A hobby servo tilts the spray head at the end of a robot's forearm. It must be held firmly above the forearm's edge. Datum: the wrist axis; distances run back toward the elbow and up, in mm.

- Servo: output axis 41 back, 30 up. The case is 40.4 x 20, its middle 51.1 back. Four ear holes for M3, on 49.5 x 10 round that middle.
- Forearm: two plates, 40 apart inside. This piece lies against one inner face. M3 screws come through that plate at 36 and 70 back, at height 0, into a brace behind.
- The forearm's top edge is about 16 up here.
- On the same face a captive nut, 8 across, sits 18.25 back at height 0.
- The head block turns 6 from that face, about the wrist.
- Servo stall: at one end of travel the servo's link pulls with 260 N, about 21 from this piece and sloping 36 degrees down toward the wrist.
- Sprayed with disinfectant; the servo must be replaceable.
- 20 a year.

At stall the link pulls with 260 N, some 21 mm out of the plate's plane, and so bends it with up to 5.5 N m. The weakest section is beside the servo's case, through the ear threads, where two strips, 18 mm wide together, are left. With the link's slope, 3.2 N m of that moment bends them. At 3 mm thick their section modulus is 27 mm³, and the stress about 120 MPa, below the yield of about 205 MPa.

So a flat plate will do: laser-cut stainless 304, 3 mm thick, which leaves 3 mm to the head block. It reaches from 8 mm below the wrist's height to 45 mm above.

A 40.9 x 20.5 mm window takes the servo's case, and the ears are screwed into four M3 threads in the plate, so no nuts are needed behind. Two 3.4 mm holes pass the forearm's screws.

Above the forearm the plate runs forward to 19 mm from the wrist, to hold the front ears. Below, it steps back to 26 mm, or it would lie on the captive nut.

CAD program (CadQuery, mm):

```python
"""Servo plate. The origin lies on the elbow's axis, 630 behind the wrist's: x runs forward to the wrist, z up, and y = 0 is the middle of the plate's thickness."""

import cadquery as cq

SERVO_AT = (589, 30)
SERVO_CASE = (40.4, 20, 26.7, 10, 10.1)  # length, width, below and above the ears, axis from the end
SERVO_PITCH = (49.5, 10)
SERVO_PLATE = [(546, -8), (604, -8), (604, 14), (611, 18), (611, 45), (546, 45)]
SERVO_PLATE_SCREWS = [(560, 0), (594, 0)]
LEVER_T = 3  # the plate's thickness
CLEAR = {3: 3.4, 4: 4.5, 5: 5.5, 6: 6.6, 8: 9}
SIDES = (1, -1)


def grid(pitch, centre=(0, 0)):
    """The four corners of a bolt pattern."""
    return [(centre[0] + a * pitch[0] / 2, centre[1] + b * pitch[1] / 2) for a in SIDES for b in SIDES]


SERVO_MIDDLE = (SERVO_AT[0] + SERVO_CASE[4] - SERVO_CASE[0] / 2, SERVO_AT[1])

plate = (
    cq.Workplane("XZ")
    .polyline(SERVO_PLATE)
    .close()
    .extrude(LEVER_T / 2, both=True)
    .edges("|Y")
    .fillet(2)
)
openings = (
    cq.Workplane("XZ")
    .pushPoints([SERVO_MIDDLE])
    .rect(SERVO_CASE[0] + 0.5, SERVO_CASE[1] + 0.5)
    .pushPoints(grid(SERVO_PITCH, SERVO_MIDDLE))
    .circle(3 / 2)
    .pushPoints(SERVO_PLATE_SCREWS)
    .circle(CLEAR[3] / 2)
    .extrude(LEVER_T, both=True)
)

result = plate.cut(openings)
```
